Straps hold a tubular pressure hull up against a plastic saddle. If they slacken, this piece alone must keep the hull from sliding or rolling. Heights are from the hull's axis, and lengths run aft from the saddle's rear face.

- Tube: 140 mm outside, 134.6 mm inside at its rear mouth, ending at 6.5 mm. A notch in its top, 16.5 mm wide, runs from 0 to 6.5 mm.
- An end cap closes the notch from behind with a shoulder 140 mm across, whose rim has a 0.5 mm chamfer. Its 134.4 mm spigot passes underneath and must not be touched.
- The saddle has two M4 threads at height 72.5 mm, 26 mm either side of the middle.
- A beam lies above, at height 79 mm. Foam begins at 8.5 mm.
- A bump pushes the hull either way along its axis with 570 N.
- Fresh water; 12 a year.

The job fits a flat plate with a tongue, laser-cut from 6 mm 6061-T6 and hard anodised. The tongue is 16 mm wide, which leaves 0.25 mm each side against roll and 0.5 mm lengthwise. It stops 0.5 mm above the cap's spigot.

The plate is 64 mm wide and follows the tube at 0.5 mm distance. Two countersunk holes keep the screw heads out of the foam.

Pushed forward, the plate leans on the saddle. Pushed aft, the plate bends between its screws. Beside the tongue it is 9 mm high, and 285 N at 18 mm from a screw gives 5.1 N m, or 95 MPa. A 4 mm plate would see 214 MPa, too near yield for daily bumps.

The tongue overlaps the tube's wall by 2.3 mm in the middle and, as the tube is round, by 2.15 mm on average, so the notch bears 570 / (16 x 2.15) = 17 MPa. The cap's chamfered shoulder, which pushes the tongue forward, overlaps it by 1.65 mm on average and bears 570 / (16 x 1.65) = 22 MPa. Both are far below yield.

CAD program (OpenSCAD, mm):

```openscad
// Hull key. Stops the hull lengthwise and in roll: its tongue is shut in between the notch's floor and the aft cap's shoulder.
//
// A bump of 570 N puts 22 MPa on the tongue and 95 MPa in the plate, even with the straps slack.

$fn = 96;
eps = 0.01;

SIDES = [-1, 1];
CLEAR = 4.5;
SINK = 9;  // countersink for ISO 10642
HULL_FIT = 0.1;
FRAME_H = 360;
BAR_W = 40;
ANGLE_RISE = 19;
BEAM_Z = FRAME_H - BAR_W + ANGLE_RISE;
HULL_Z = 260;
HULL_D = 140;
TUBE_MOUTH_D = 134.6;
NOTCH_W = 16.5;

// the plate whose tongue lies in that notch
KEY_W = 64;
KEY_T = 6;
KEY_PLAY = 0.5;
KEY_SCREW_X = 26;
KEY_SCREW_DROP = 6.5;

HULL_R = HULL_D / 2;
HULL_PILOT_R = (TUBE_MOUTH_D - 2 * HULL_FIT) / 2;
SADDLE_H = BEAM_Z - HULL_Z;
KEY_SCREW_Y = SADDLE_H - KEY_SCREW_DROP;
KEY_FOOT = KEY_SCREW_Y - 2 * KEY_SCREW_DROP;

// A rectangle centred on x, from y = bottom to y = top.
module band(width, bottom, top) {
    translate([-width / 2, bottom])
        square([width, top - bottom]);
}

module key_profile() {
    difference() {
        band(KEY_W, KEY_FOOT, SADDLE_H);
        circle(HULL_R + KEY_PLAY, $fn = 360);
    }
    band(NOTCH_W - KEY_PLAY, HULL_PILOT_R + KEY_PLAY, SADDLE_H);
}

// A countersunk through hole, its mouth at z = KEY_T.
module screw_hole() {
    sink_depth = (SINK - CLEAR) / 2;
    translate([0, 0, -eps])
        cylinder(h = KEY_T + 2 * eps, d = CLEAR);
    translate([0, 0, KEY_T - sink_depth])
        cylinder(h = sink_depth + eps, r1 = CLEAR / 2, r2 = SINK / 2 + eps);
}

difference() {
    linear_extrude(KEY_T)
        key_profile();
    for (s = SIDES)
        translate([s * KEY_SCREW_X, KEY_SCREW_Y, 0])
            screw_hole();
}
```
